Design the rear end of a servo motor's housing, which locates shaft and encoder. The frame, 60 mm square and bored 56 mm, ends at zero, where a rebate round the bore, 1.3 mm wide and 0.8 mm deep, holds a 1 mm O-ring that seals on the housing's face; rearward is positive. The bearing, 26 x 8 mm, has its rear face at 3.15 and is clamped by a plate on three M2.5 screws at radius 17.5, evenly from 30°. The encoder base, 47.97 mm across, stands at 3.0 on three more at radius 19.6, evenly from 90°. A cover bored 54 mm starts at 5, seals on a 1.5 mm O-ring, and has M2.5 screws at (26.5, -16); M3 tie screws with 5.6 mm heads seat at 2.5, at (27, 16.5), both every quarter turn. A resin key 25 mm wide reaches back to -1.3 at the top. An earth lead of 1.1 mm passes at (6.3, 20.5) to an M2.5 screw at (13.3, 15.7). Loads: 118 N radial, 134 N rearward. 100,000 a year, hosed down, 100 °C.

The encoder needs its base concentric with the bearing, so the 26 mm seat and the 48 mm recess both open to the rear and can be turned in one clamping. The blank is an A380 die casting with stock on the fits.

The seat is 7.85 mm deep for an 8 mm bearing: the ring stands 0.15 mm proud, and the plate clamps it before it touches the floor. A 1.5 mm lip stops the ring in front. The floor is 4 mm thick, which gives the M2.5 screws in it 4 mm of thread, enough for the 134 N shared by three.

A rim 53.5 mm across guides the cover; its groove leaves the O-ring 1.2 mm, a 20% squeeze, over 1.8 mm of metal. In front, a spigot 55.97 mm across and 3.5 mm long enters the frame, notched 25.3 mm wide for the key. Corner notches sink the tie screws' heads, and a 2.05 mm hole passes the earth lead.

The model, in build123d:

```python
"""Rear bracket. z = 0 lies on the frame's end, z points to the rear and y up.

Names that end in _AT are depths behind the motor's mounting face, which lies 69.5 in front of z = 0.
"""

import functools
import math
from build123d import *

SIDE = 60
FLAT = 39  # width of a side between the corner channels
BARREL_D = 60.5  # floor of the corner channels
EDGE_R, ROOT_R = 1.5, 1.2
BRACKET_AT = 69.5
COVER_AT = 74.5
BRACKET_L = COVER_AT - BRACKET_AT
TIE = (27, 16.5)  # tie screws and cover screws each repeat every quarter turn
COVER_SCREW = (26.5, -16)
TIE_CLEAR, HEAD_NOTCH_R, TIE_HEAD_AT = 3.4, 3.3, 72
STOCK = 0.5  # left on the castings for turning
DRAFT = 1
LEAD = 0.4  # lead-in chamfer
SLIP = 0.03  # a spigot is so much under its bore
REACH = 42  # radius that clears the bracket's corners
REAR_BORE = 56
SPIGOT_L, SPIGOT_WALL, SPIGOT_LEAD = 3.5, 2, 0.3  # 2.1 of a spigot bears in the frame, past the O-ring's rebate and the chamfers
THICK_CORD = 1.5
SQUEEZE = 0.2
GROOVE_W = 1.4
REAR_KEY = (25, 2.2)
KEY_PLAY = 0.3
BOSS_WALL = 2.9
FLOOR_AT, PAD_AT, LIP = 68.5, 72.5, (22.5, 1.5)  # the two faces of the rear bracket's floor; the lip before its bearing
DECK_AT = 80
RIM_H = 1
COVER_BORE = 54
RECESS_D = 48
RETAINER_SCREWS = (17.5, (30, 150, 270))  # radius, angles
BASE_SCREWS = (19.6, (90, 210, 330))
EARTH_SCREW, EARTH_WAY = (13.3, 15.7), 2.05  # its place; the hole in the bracket's floor that the earth lead passes
COVER_FLAT = 35
SEAT_X = -10.3
SEAT_Y = 31.5
SEAT_W = FLAT + 2 * SEAT_X
POWER_PITCH, FORK_Y = 4.2, 20.5
POWER_WAYS = [((k - 1.5) * POWER_PITCH, FORK_Y) for k in range(4)]  # U, V, W, earth: the motor's power contacts; the earth lead runs straight back from the last
REAR_BEARING = (10, 26, 8, 15.1)  # 6000
RETAINER_AT = PAD_AT + 0.15  # the rear bearing stands so far out of its seat, so that the retainer clamps it
REAR_BEARING_AT = RETAINER_AT - REAR_BEARING[2]


def polar(radius, angle):
    return radius * math.cos(math.radians(angle)), radius * math.sin(math.radians(angle))


def on_circle(pattern):
    return [polar(pattern[0], angle) for angle in pattern[1]]


def quarters(point):
    x, y = point
    return [(x, y), (-y, x), (-x, -y), (y, -x)]


def lean(depth, angle):
    return depth * math.tan(math.radians(angle))


def section(points):
    """Half section (radius, z) of a round body."""
    with BuildSketch(Plane.XZ) as half:
        Polygon(*points, align=None)
    return half.sketch


def outside_of(contour, way):
    """What a turning tool takes away when it follows the contour, coming from the side of z that way names."""
    far = contour[0][1] + way * 2 * STOCK
    return section([*contour, (contour[-1][0], far), (contour[0][0], far)])


def inside_of(contour):
    """What a boring tool takes away when it follows the contour."""
    return section([*contour, (0, contour[-1][1]), (0, contour[0][1])])


def groove_cut(groove):
    radius, start, end = groove
    return section([(radius, start), (radius + 2, start), (radius + 2, end), (radius, end)])


def groove_for(bore, cord, start):
    """Floor radius, start and end of an O-ring's groove."""
    return bore / 2 - cord * (1 - SQUEEZE), start, start + cord * GROOVE_W


def spigot(bore, seat, way):
    """Contour of a spigot and the face that it stands on."""
    r, tip = (bore - SLIP) / 2, seat + way * SPIGOT_L
    return [(r - SPIGOT_WALL - STOCK, tip), (r - SPIGOT_LEAD, tip), (r, tip - way * SPIGOT_LEAD), (r, seat), (REACH, seat)]


def keyway(key, floor, way):
    """The notch in the top of a cast spigot, open toward way."""
    with BuildPart() as notch:
        with BuildSketch(Plane.XY.offset(floor)):
            with Locations((0, SIDE / 2 - 4.5)):
                Rectangle(key[0] + KEY_PLAY, 9)
        extrude(amount=way * (SPIGOT_L + STOCK), taper=-2)
    return notch.part


def outline(z=0, grow=0, narrow=(), seat=False):
    """The body's section: a square with a channel in each corner. narrow: the quarters in which the tie screw's side is cut back."""
    half, barrel = SIDE / 2 + grow, BARREL_D / 2 + grow
    with BuildSketch(Plane.XY.offset(z)) as shape:
        Circle(barrel)
        for k in range(4):
            low, high = -FLAT / 2 - grow, (COVER_FLAT if k in narrow else FLAT) / 2 + grow
            with Locations(Rotation(0, 0, 90 * k)):
                with Locations((half, low)):
                    Rectangle(half, high - low, align=(Align.MAX, Align.MIN))
        Rectangle(2 * half, 2 * half, mode=Mode.INTERSECT)
        if seat:
            with Locations((-FLAT / 2 - grow, SEAT_Y + 2 * EDGE_R)):
                Rectangle(SEAT_W + 2 * grow, 4 * EDGE_R, align=(Align.MIN, Align.MAX))
        roots = [v for v in shape.vertices() if abs(math.hypot(v.X, v.Y) - barrel) < 0.01]
        edges = [v for v in shape.vertices() if math.hypot(v.X, v.Y) > barrel + 1 and v.Y < SEAT_Y]
        fillet(roots, ROOT_R - grow)
        fillet([v for v in shape.vertices() if any((v.center() - e.center()).length < 0.01 for e in edges)], EDGE_R + grow)
    return shape.sketch


def corner_notches(z, corner, radius):
    """Four rounded corners, each open toward its corner of the body."""
    x, y = corner
    with BuildSketch(Plane.XY.offset(z)) as notches:
        with PolarLocations(0, 4):
            with Locations((x + FLAT / 4, y + math.copysign(FLAT / 4, y))):
                RectangleRounded(FLAT / 2, FLAT / 2, radius)
    return notches.sketch


BRACKET_FLOOR, PAD, RIM, TIE_SEAT = FLOOR_AT - BRACKET_AT, PAD_AT - BRACKET_AT, DECK_AT + RIM_H - BRACKET_AT, TIE_HEAD_AT - BRACKET_AT
REAR_SEAT_R, REAR_SEAT_FLOOR = REAR_BEARING[1] / 2, REAR_BEARING_AT - BRACKET_AT
RIM_R, RECESS_R = COVER_BORE / 2 - 0.25, RECESS_D / 2
BRACKET_SPIGOT = spigot(REAR_BORE, 0, -1)
BRACKET_RIM = [(RECESS_R - 2 * STOCK, RIM), (RIM_R - 2 * LEAD, RIM), (RIM_R, RIM - 2 * LEAD), (RIM_R, BRACKET_L), (REACH, BRACKET_L)]
COVER_GROOVE = groove_for(COVER_BORE, THICK_CORD, BRACKET_L + 1)
BRACKET_BORE = [(RECESS_R + 2 * LEAD, RIM + LEAD), (RECESS_R, RIM - LEAD), (RECESS_R, PAD), (REAR_SEAT_R + LEAD, PAD), (REAR_SEAT_R, PAD - LEAD), (REAR_SEAT_R, REAR_SEAT_FLOOR), (LIP[0] / 2, REAR_SEAT_FLOOR), (LIP[0] / 2, REAR_SEAT_FLOOR - LIP[1] - LEAD)]
BRACKET_THREADS = [*on_circle(RETAINER_SCREWS), *on_circle(BASE_SCREWS), EARTH_SCREW]


@functools.cache
def bracket_casting():
    tip, rim, wall, top = -SPIGOT_L - STOCK, REAR_BORE / 2 + STOCK, REAR_BORE / 2 - SPIGOT_WALL, RIM + STOCK
    boss, nose, core, recess = REAR_SEAT_R + BOSS_WALL - STOCK, REAR_SEAT_FLOOR - LIP[1], REAR_SEAT_R - STOCK / 2, RECESS_R - STOCK / 2
    with BuildPart() as casting:
        extrude(outline(-STOCK), amount=BRACKET_L + 2 * STOCK, taper=DRAFT)
        extrude(corner_notches(BRACKET_L + STOCK, (TIE[0] - HEAD_NOTCH_R, TIE[1] - HEAD_NOTCH_R), HEAD_NOTCH_R), amount=TIE_SEAT - BRACKET_L - STOCK, taper=DRAFT, mode=Mode.SUBTRACT)
        revolve(section([(0, nose), (boss, nose), (boss + 0.3, BRACKET_FLOOR), (wall, BRACKET_FLOOR), (wall + 0.2, tip), (rim - 0.1, tip), (rim, -STOCK), (0, -STOCK)]), Axis.Z)
        fillet(casting.edges().filter_by_position(Axis.Z, BRACKET_FLOOR, BRACKET_FLOOR), 0.5)
        add(keyway(REAR_KEY, BRACKET_FLOOR, -1), mode=Mode.SUBTRACT)
        revolve(section([(0, BRACKET_L), (RIM_R + STOCK, BRACKET_L), (RIM_R + STOCK - 0.2, top), (0, top)]), Axis.Z)
        revolve(inside_of([
            (recess, top), (recess - lean(RIM - PAD, 2.5), PAD + STOCK), (core, PAD + STOCK), (core - lean(REAR_BEARING[2], 2.5), REAR_SEAT_FLOOR + STOCK),
            (LIP[0] / 2 - STOCK + 0.1, REAR_SEAT_FLOOR + STOCK), (LIP[0] / 2 - STOCK, nose)]), Axis.Z, mode=Mode.SUBTRACT)
    return casting.part


with BuildPart() as bracket:
    add(bracket_casting())
    revolve(outside_of(BRACKET_SPIGOT, -1), Axis.Z, mode=Mode.SUBTRACT)
    revolve(outside_of(BRACKET_RIM, 1), Axis.Z, mode=Mode.SUBTRACT)
    revolve(groove_cut(COVER_GROOVE), Axis.Z, mode=Mode.SUBTRACT)
    revolve(inside_of(BRACKET_BORE), Axis.Z, mode=Mode.SUBTRACT)
    with Locations(*quarters(TIE)):
        Hole(TIE_CLEAR / 2)
    with Locations(*quarters(COVER_SCREW), *BRACKET_THREADS):
        Hole(1.25)  # M2.5
    with Locations(POWER_WAYS[-1]):
        Hole(EARTH_WAY / 2)

result = bracket.part
```
